- Key cap that a thumb presses to choose a speed on a table fan. Three per fan, 300,000 a year.
- It sits on a switch plunger of 4 x 3 mm, whose top stands 20.4 mm above the switch's top face. Stroke 5 mm. The switch springs it back, and the cap must not pull off in use.
- The plungers stand 15 mm apart in a row turned 33 degrees from the fan's width; their 4 mm sides lie along the row.
- The cap comes up through a window 17.8 mm wide, centred on the row. The window's end edge runs front to rear, 6.2 mm beside the last plunger's axis.
- The panel's top is 14 mm above the switch's top face. The key must stay proud of it when pressed.
- Indoor use, seen and touched daily.

The cap is a hollow ABS moulding with 1.6 mm walls, open below and drafted so that it leaves the mould.

Neighbouring plungers are 15 × cos 33° = 12.6 mm apart across the fan. An 11.5 mm wide key therefore leaves 1.1 mm between caps. Its sides run front to rear and its ends follow the slanted row, so the keys fill the window evenly.

The top stands 22 mm above the switch: 8 mm above the panel at rest and 3 mm when pressed. The lower edge starts 6 mm above the switch, so 1 mm remains at full stroke.

Inside, a socket stands square to the plunger, and a cross rib ties it to the side walls. The hole is 0.2 mm larger than the plunger each way. Four small ribs, one a side, reach 0.1 mm into the plunger's outline and crush as it is pressed on. They give the grip without a tight tolerance on the whole hole.

The model, in FreeCAD:

```python
"""Speed key, at rest. The switch's top face is at z = 33 and the plunger's axis at x = y = 0; seen from the fan's front, x runs to the right and y to the rear."""

from math import degrees, radians, tan
import FreeCAD as App
import Part
from FreeCAD import Vector

PLAY = 0.2
ROW_ANGLE = 33
KEY_W = 11.5
KEY_DEPTH = 20
KEY_Z = 39
KEY_TOP = 55
KEY_WALL = 1.6
OFF_LEFT, OFF_FRONT = -17, -10  # only for the wide off key in the same row, not built here: its front left corner, from its plunger
PLUNGER = (4, 3)
CRUSH_RIB = 0.8
CRUSH = 0.2

ORIGIN = Vector(0, 0, 0)
UP = Vector(0, 0, 1)


def key_outline(wide):
    half, slant = KEY_W / 2, KEY_W / 2 * tan(radians(ROW_ANGLE))
    left, right = ((OFF_LEFT, OFF_FRONT), (half, slant - KEY_DEPTH / 2)) if wide else ((-half, -slant - KEY_DEPTH / 2), (half, slant - KEY_DEPTH / 2))
    return [left, right, (right[0], right[1] + KEY_DEPTH), (left[0], left[1] + KEY_DEPTH)]


def edges_at(shapes, z):
    return [e for s in shapes for e in s.Edges if all(abs(v.Z - z) < 1e-5 for v in e.Vertexes)]


def drafted_block(corners, inset, radius, height, draft):
    """A block that stands on KEY_Z, inset from the corners' outline, and narrows by the draft toward its top."""
    shrink = height * tan(radians(draft))
    top_radius = max(radius - shrink, 0)
    points = [Vector(x, y, KEY_Z) for x, y in corners]
    inward = [UP.cross(b - a).normalize() for a, b in zip(points, points[1:] + points[:1])]

    def centres(distance, rise):
        return [
            p + (inward[i - 1] + inward[i]) * (distance / (1 + inward[i - 1].dot(inward[i]))) + UP * rise
            for i, p in enumerate(points)
        ]

    low = centres(inset + radius, 0)
    high = centres(inset + shrink + top_radius, height)
    faces = []
    for i in range(-1, len(points) - 1):
        a, b = [low[k] - inward[i] * radius for k in (i, i + 1)]
        d, c = [high[k] - inward[i] * top_radius for k in (i, i + 1)]
        faces.append(Part.Face(Part.makePolygon([a, b, c, d, a])))
        if radius > 0:
            # the rounded corner is a piece of a cone
            turn = degrees(inward[i].getAngle(inward[i + 1]))
            faces.append(Part.LineSegment(b, c).toShape().revolve(low[i + 1], UP, turn))
    caps = [Part.Face(Part.Wire(Part.sortEdges(edges_at(faces, z))[0])) for z in (KEY_Z, KEY_Z + height)]
    return Part.makeSolid(Part.makeShell(faces + caps))


def rectangle(width, depth, z):
    x, y = width / 2, depth / 2
    return Part.makePolygon([Vector(-x, -y, z), Vector(x, -y, z), Vector(x, y, z), Vector(-x, y, z), Vector(-x, -y, z)])


def socket_block(width, depth, z, height, draft):
    """A block that hangs down from z and narrows by the draft toward its lower end."""
    shrink = 2 * height * tan(radians(draft))
    return Part.makeLoft([rectangle(width, depth, z), rectangle(width - shrink, depth - shrink, z - height)], True, True)


wide = False

roof = KEY_TOP - KEY_WALL
corners = key_outline(wide)
key = drafted_block(corners, 0, 2, KEY_TOP - KEY_Z, 0.7)
key = key.makeFillet(1, edges_at([key], KEY_TOP))
cavity = drafted_block(corners, KEY_WALL, 0, roof - KEY_Z, 0.7)
key = key.cut(cavity)

# the socket stands square to the switch, and grips its plunger with four crush ribs
socket = socket_block(PLUNGER[0] + 2.2, PLUNGER[1] + 2.4, roof, 6, 0.7).rotated(ORIGIN, UP, ROW_ANGLE)
socket = socket.fuse(socket_block(KEY_W - KEY_WALL, 3, roof, 6, 0.7))
key = key.fuse(socket)

x, y = [(size + CRUSH_RIB - CRUSH) / 2 for size in PLUNGER]
hole_w, hole_d = PLUNGER[0] + PLAY, PLUNGER[1] + PLAY
plunger_hole = Part.makeBox(hole_w, hole_d, roof - KEY_Z, Vector(-hole_w / 2, -hole_d / 2, KEY_Z)).rotated(ORIGIN, UP, ROW_ANGLE)
ribs = [
    Part.makeCylinder(CRUSH_RIB / 2, 5, Vector(px, py, roof - 5)).rotated(ORIGIN, UP, ROW_ANGLE)
    for px, py in [(x, 0), (-x, 0), (0, y), (0, -y)]
]

result = key.cut(plunger_hole).multiFuse(ribs).removeSplitter()
Part.show(result)
```
